Job: hold one end of an HTD 3M belt, 15 mm wide, against 480 N, so that a hirer can change the belt with hand tools.

It draws into a block under the carriage. Datum: the carriage's end face, x inward negative, and the block's top, z 0. The block's outer face is at x -5. Behind it runs a tunnel 19 long and 15.8 wide, with a level roof at z -12.41 and a floor that rises inward at 4 degrees, from z -17.77 to z -16.44. The belt comes in level from outside, teeth down, and is 1.18 thick above its tooth line. The roof should squeeze it by 0.15.

Two M3 threads in the block's face, at y ±7, z -4, draw the part home. An M4 tension screw at y 0, z -4 must bear on its outer face. The opening in the carriage is 20.4 wide. Within y ±10 it may stand up to 8 mm out. 6,000 yearly.

Seen from the side, everything that matters is one outline: teeth, wedge and end plate. So I extrude that outline in 6063-T6 and saw off 20 mm widths, and the teeth need no cutting.

The tongue has six grooves, 80 N for each belt tooth at 480 N. It is milled to 15.4 mm wide and thickens from 3 to 4.3 mm, to match the tunnel's floor. Drawn home, the 5 mm end plate stops on the block, and that stop sets the belt's squeeze.

The belt enters through a slit 16 x 4.6 mm, high enough for its teeth to pass over the tongue's. A rounded nose stands above the slit.

The plate is weakest at its three screw holes. If it took all the bending alone, 480 N x 10 mm over 8.7 x 5 mm would make 132 MPa, below a yield of about 170 MPa. The tunnel's floor supports the tongue and lowers that.

The model, in build123d:

```python
"""Belt grip."""

import math
from build123d import *

CLEAR = {3: 3.4, 4: 4.5, 5: 5.5}
RAIL_EDGE_R = 0.4
BELT_PITCH = 3
BELT_LAND = 0.38
TEETH = 25
LEAD = TEETH * BELT_PITCH
PITCH_R = LEAD / (2 * math.pi)
GROOVE_DEEP = 1.28
GROOVE_MOUTH = 2.1
GROOVE_ROOT = 1.7
GROOVE_R = 0.8
HOUSING_H = 46
AXIS_Z = HOUSING_H / 2
CAR_Z = 52.5
CAR_H = 27
GRIP_W, GRIP_T, GRIP_SCREW_Y, DRAW_Z = 20, 5, 7, -4
NOSE_L, NOSE_H, GRIP_NOSE_R = 3, 2.5, 1.2
CLAMP_Z = -4.5
CLAMP_PLAY = 0.2
TONGUE_W = 15.4
TONGUE_T = 3
GRIP_TEETH = 6
WEDGE_ANGLE = 4
CLAMP_L = GRIP_TEETH * BELT_PITCH + 1
SLIT_W, SLIT_H, SLIT_R, SLIT_CLEAR = 16, 4.6, 1.6, 3  # the belt is fed through it, over the tongue's teeth
CORD_Z = AXIS_Z + PITCH_R - CAR_Z - CLAMP_Z  # the belt's pitch line
LAND_Z = CORD_Z - BELT_LAND
TONGUE_X, TONGUE_Z, SLIT_Z = -GRIP_T - CLAMP_L, LAND_Z - TONGUE_T, LAND_Z + SLIT_CLEAR - SLIT_H / 2
HEEL_Z = TONGUE_Z - CLAMP_L * math.tan(math.radians(WEDGE_ANGLE))
SIDES = (-1, 1)


def belt_groove():
    """One HTD 3M groove, its mouth at the origin, sunk toward -X."""
    with BuildSketch() as groove:
        Polygon((0.3, GROOVE_MOUTH / 2), (-GROOVE_DEEP, GROOVE_ROOT / 2), (-GROOVE_DEEP, -GROOVE_ROOT / 2), (0.3, -GROOVE_MOUTH / 2), align=None)
        fillet(groove.vertices().group_by(Axis.X)[0], GROOVE_R)
    return groove.sketch


def grip_section():
    """Seen from the side: the toothed wedge, the end plate and its nose."""
    chin, groove = LAND_Z + SLIT_CLEAR, belt_groove()
    with BuildSketch() as section:
        Polygon((TONGUE_X, TONGUE_Z), (-GRIP_T, HEEL_Z), (0, HEEL_Z), (0, chin), (NOSE_L, chin), (NOSE_L, chin + NOSE_H), (0, chin + NOSE_H),
                (0, -CLAMP_PLAY), (-GRIP_T, -CLAMP_PLAY), (-GRIP_T, LAND_Z), (TONGUE_X, LAND_Z), align=None)
        fillet(section.vertices().group_by(Axis.X)[-1], GRIP_NOSE_R)
        fillet(section.vertices().group_by(Axis.X)[0], RAIL_EDGE_R)
        with Locations((TONGUE_X + CLAMP_L / 2, LAND_Z)), GridLocations(BELT_PITCH, 0, GRIP_TEETH, 1):
            add(groove, rotation=90, mode=Mode.SUBTRACT)
    return section.sketch


section = grip_section()
with BuildPart() as grip:
    extrude(Plane.XZ * section, amount=GRIP_W / 2, both=True)
    with Locations(*[(-GRIP_T, s * (TONGUE_W + GRIP_W) / 2) for s in SIDES]):
        Box(CLAMP_L, GRIP_W, 2 * CAR_H, align=(Align.MAX, Align.CENTER, Align.CENTER), mode=Mode.SUBTRACT)
    with BuildSketch(Plane.YZ):
        with Locations((0, SLIT_Z)):
            RectangleRounded(SLIT_W, SLIT_H, SLIT_R)
        with Locations((0, DRAW_Z)):
            Circle(CLEAR[4] / 2)
        with Locations(*[(s * GRIP_SCREW_Y, DRAW_Z) for s in SIDES]):
            Circle(CLEAR[3] / 2)
    extrude(amount=-GRIP_T, mode=Mode.SUBTRACT)

result = grip.part
```
